A 40 kg drone lands on two front legs and a tail foot. This is the left leg; sizes are from the middle of the underside of the beam that carries it.

- Beam: 110 mm across the aircraft, 46 mm fore and aft, with M6 threads 17 and 42 mm to the left.
- The right leg starts at the centre plane too, so stay at least 3 mm clear of it.
- The floor lies 217 mm below. The foot should rest flat on it, about 330 mm out and 106 mm ahead.
- Landing load: 365 N straight up at the foot, without lasting bend.
- Grass, stones and rain. The leg must be replaceable with a hex key.
- 60 a year.

Bending at the beam's end settles this leg. The foot's middle is 275 mm beyond that edge, so 365 N makes 100 N m there. A strip 50 mm wide and 6 mm thick has a section modulus of 300 mm³, which gives 335 MPa. The 106 mm sweep adds about 70 MPa of shear. 6061 would yield at some 276 MPa. 7075-T6 holds to about 500, so I use that.

One flat blank, laser-cut and bent twice, then makes the whole leg. This alloy cracks in tight bends, so both have an inside radius of 36 mm, six times the thickness, to be proved by trial bends. Each turns 49°: down from the beam, then back to level for the foot.

Toward the foot the moment falls, and the strip tapers from 50 to 30 mm while it sweeps forward. The foot is a flat 16 mm long with rounded outer corners. Two 6.6 mm holes take the M6 screws, and the tab starts 6 mm from the centre plane.

CAD program (build123d, mm):

```python
"""Leg left."""

import math
from build123d import *

LEFT = 1
LEG_THICK, LEG_BEND, LEG_SPLAY, LEG_TOP_WIDTH, FOOT_WIDTH, LEG_SWEEP, FOOT_LENGTH, FOOT_RADIUS = 6, 36, 49, 50, 30, 106, 16, 13
LEG_START, LEG_TAB, LEG_SCREWS = 6, 97, (17, 42)
GEAR_Z = 217
CLEARANCE = {2.2: 2.5, 3: 3.4, 4: 4.5, 5: 5.5, 6: 6.6}  # ISO 273, medium
CUT = Mode.SUBTRACT


def frame(origin, z=(0, 0, 1), x=None):
    return Location(Plane(origin, x_dir=x, z_dir=z))


def spot(at, *point):
    """A point of that frame, in the frame that holds it."""
    return (at * Pos(*point)).position


def across(x, y=0.0, z=0.0):
    """For the bends' cross-sections: local X aft, Y up, Z outboard."""
    return frame((x, y, z), (1, 0, 0), (0, 1, 0))


LEG_SLANT = (GEAR_Z - LEG_THICK - (2 * LEG_BEND + LEG_THICK) * (1 - math.cos(math.radians(LEG_SPLAY)))) / math.sin(math.radians(LEG_SPLAY))


def handed(shape, hand):
    return shape if hand == LEFT else mirror(shape, Plane.YZ)


def drill(d, *points):
    """Holes in the sketch that is being drawn."""
    return Sketch([Face(Wire.make_circle(d / 2, Plane((*p, 0)))) for p in points])


hand = LEFT

shoulder = Pos(LEG_START + LEG_TAB, 0, -LEG_THICK)
slant = shoulder * Pos(0, 0, -LEG_BEND) * Rot(0, LEG_SPLAY, 0) * Pos(0, 0, LEG_BEND)
ankle = slant * Pos(LEG_SLANT, -LEG_SWEEP, 0)
sole = ankle * Pos(0, 0, LEG_BEND + LEG_THICK) * Rot(0, -LEG_SPLAY, 0) * Pos(0, 0, -LEG_BEND - LEG_THICK)
with BuildPart() as leg:
    with BuildSketch(Plane.XY.offset(-LEG_THICK)):
        with Locations((LEG_START, 0)):
            Rectangle(LEG_TAB, LEG_TOP_WIDTH, align=(Align.MIN, Align.CENTER))
        add(drill(CLEARANCE[6], *((x, 0) for x in LEG_SCREWS)), mode=CUT)
    with BuildSketch(slant):
        Polygon((0, LEG_TOP_WIDTH / 2), (0, -LEG_TOP_WIDTH / 2), (LEG_SLANT, -LEG_SWEEP - FOOT_WIDTH / 2), (LEG_SLANT, FOOT_WIDTH / 2 - LEG_SWEEP), align=None)
    with BuildSketch(sole) as foot:
        Rectangle(FOOT_LENGTH, FOOT_WIDTH, align=(Align.MIN, Align.CENTER))
        fillet(foot.vertices().group_by(Axis.X)[-1], FOOT_RADIUS)
    extrude(amount=LEG_THICK)
    for at, width, centre, way in ((shoulder, LEG_TOP_WIDTH, -LEG_BEND, 1), (ankle, FOOT_WIDTH, LEG_BEND + LEG_THICK, -1)):
        with BuildSketch(at * across(0)):
            Rectangle(width, LEG_THICK, align=(Align.CENTER, Align.MIN))
        revolve(axis=Axis(spot(at, 0, 0, centre), (0, way, 0)), revolution_arc=LEG_SPLAY)

result = handed(leg.part, hand)
```
